This part hangs a gripper on a robot's tool shaft and must let it be taken off and put back at the same angle.

In mm, from the top of the gripper's beam, z up:
- Shaft: 20 h7, 14 bore, its end at z = 15. A flat, 1 deep and 10 long, has its middle at z = 33.
- A stop collar on the shaft begins at z = 52.
- Beam: flat, 4.76 mm thick, with clearance holes over M5 threads at (±22, ±16), and 4 mm locating holes at (12, 24) and (-12, -24).
- Loads at the peak: 12 N m about the shaft, 450 N along it either way, and 730 N sideways, acting 30 below the beam's top.
- Low mass: it counts against the payload.
- The shaft must not be marked where its tracks run.
- Handled without gloves. 1,000 a year.

Angle and grip are separate jobs here. A set screw on the shaft's flat finds the angle and would catch the gripper if it slipped; two M5 clamp screws carry the load. At about 6 kN each they hold 0.12 × 2 × 12,000 N × 10 mm = 29 N m, against the 12 required.

The hub is turned from 6061-T6 for low mass, then slit and drilled. The shaft stands on a shoulder at z = 15, and the 20 mm bore grips it over about 33 mm, up to z = 50, just under the collar.

One slit runs lengthwise. A second, across half the body just above the shoulder, frees the jaws, since the bolted flange would otherwise hold them open. The half section left there sees 730 × 46 mm = 34 N m, about 20 MPa.

The flange is 66 mm across and 8 mm thick, with four 5.5 mm screw holes and two for pins. The body is 44 mm across, and 45 mm just above the flange, which leaves the screws' heads about 0.45 mm of room. Tumbling takes off the sharp edges.

CAD program (build123d, mm):

```python
"""Gripper hub. It clamps the 20 h7 tool end, which stands on its shoulder; a set screw meets the flat. The cross slit frees the jaws from the bolted flange."""

from types import SimpleNamespace as Sizes
from build123d import *

def left_and_right(*points):
    """The points and their mirror images across the YZ plane."""
    return [(side * x, y) for x, y in points for side in (1, -1)]


QUILL_Z = 150
GRIPPER_Z = 135
CLEAR = {3: 3.4, 4: 4.5, 5: 5.5, 6: 6.6, 8: 9.0, 10: 11.0}
COUNTERBORE = {4: 7.6, 5: 9.2, 10: 18}
LEAD_IN = 0.5
EDGE_BREAK = 0.5  # the chamfer on cut edges that a hand meets
QUILL_D = 20
QUILL_BORE = 14
COLLAR = Sizes(d=40, h=14, screw_x=15, seat=7, slit=1.6, buffer=8, buffer_d=28)
HUB = Sizes(d=44, h=50, flange=66, flange_t=8, screws=left_and_right((22, 16), (22, -16)), clamps=(27, 42), screw_x=15.5, seat=9, set_z=33, shoulder=QUILL_Z - GRIPPER_Z)
HUB_DOWELS = [(12, 24), (-12, -24)]
HUB_DOWEL = 4
BOTTOM = (Align.CENTER, Align.CENTER, Align.MIN)
FLIP = Rot(180, 0, 0)


def at(points, z=0, flip=False):
    """Places at the points, at height z; flipped ones look down."""
    return [Pos(x, y, z) * FLIP if flip else Pos(x, y, z) for x, y in points]


def turned(*outline):
    """A solid of revolution about Z from (radius, z) corners."""
    with BuildPart() as body:
        with BuildSketch(Plane.XZ):
            Polygon(*outline, align=None)
        revolve(axis=Axis.Z)
    return body.part


def rod(d, low, high):
    with BuildPart() as body:
        with Locations((0, 0, low)):
            Cylinder(d / 2, high - low, align=BOTTOM)
    return body.part


def cut(tool, places=(Location(),)):
    """Takes the tool out of the part being built, at each place."""
    with Locations(*places):
        add(tool, mode=Mode.SUBTRACT)


def clamp_screw_hole(d, head_seat, reach):
    """Along y across a slit in the XZ plane: counterbore and clearance on +y, thread on -y."""
    with BuildPart() as hole:
        with Locations(Rot(-90, 0, 0)):
            add(turned((0, -reach), (d / 2, -reach), (d / 2, 0), (CLEAR[d] / 2, 0), (CLEAR[d] / 2, head_seat), (COUNTERBORE[d] / 2, head_seat), (COUNTERBORE[d] / 2, reach), (0, reach)))
    return hole.part


def quill_bore(length):
    r = QUILL_D / 2
    return [(r + LEAD_IN, length), (r, length - LEAD_IN), (r, LEAD_IN), (r + LEAD_IN, 0)]


def hub_outline():
    h, way = HUB, QUILL_BORE / 2
    rim = [(h.flange / 2 - EDGE_BREAK, 0), (h.flange / 2, EDGE_BREAK), (h.flange / 2, h.flange_t - EDGE_BREAK), (h.flange / 2 - EDGE_BREAK, h.flange_t)]
    return [*rim, (h.d / 2 + LEAD_IN, h.flange_t), (h.d / 2 + LEAD_IN, h.shoulder - 2 * LEAD_IN), (h.d / 2, h.shoulder - LEAD_IN),
            (h.d / 2, h.h - LEAD_IN), (h.d / 2 - LEAD_IN, h.h), *quill_bore(h.h)[:2], (QUILL_D / 2, h.shoulder), (way, h.shoulder), (way, LEAD_IN), (way + LEAD_IN, 0)]


h = HUB
with BuildPart() as hub:
    add(turned(*hub_outline()))
    Box(h.flange, COLLAR.slit, h.h, align=(Align.MIN, Align.CENTER, Align.MIN), mode=Mode.SUBTRACT)
    with Locations((0, 0, h.shoulder)):
        Box(h.flange, h.flange, COLLAR.slit, align=(Align.MIN, Align.CENTER, Align.MIN), mode=Mode.SUBTRACT)
    cut(clamp_screw_hole(5, h.seat, h.d / 2), [Pos(h.screw_x, 0, z) for z in h.clamps])
    cut(rod(5, 0, h.d / 2), [Pos(0, 0, h.set_z) * Rot(-90, 0, 0)])
    cut(rod(CLEAR[5], 0, h.flange_t), at(h.screws))
    cut(rod(HUB_DOWEL, 0, h.flange_t), at(HUB_DOWELS))

result = hub.part
```
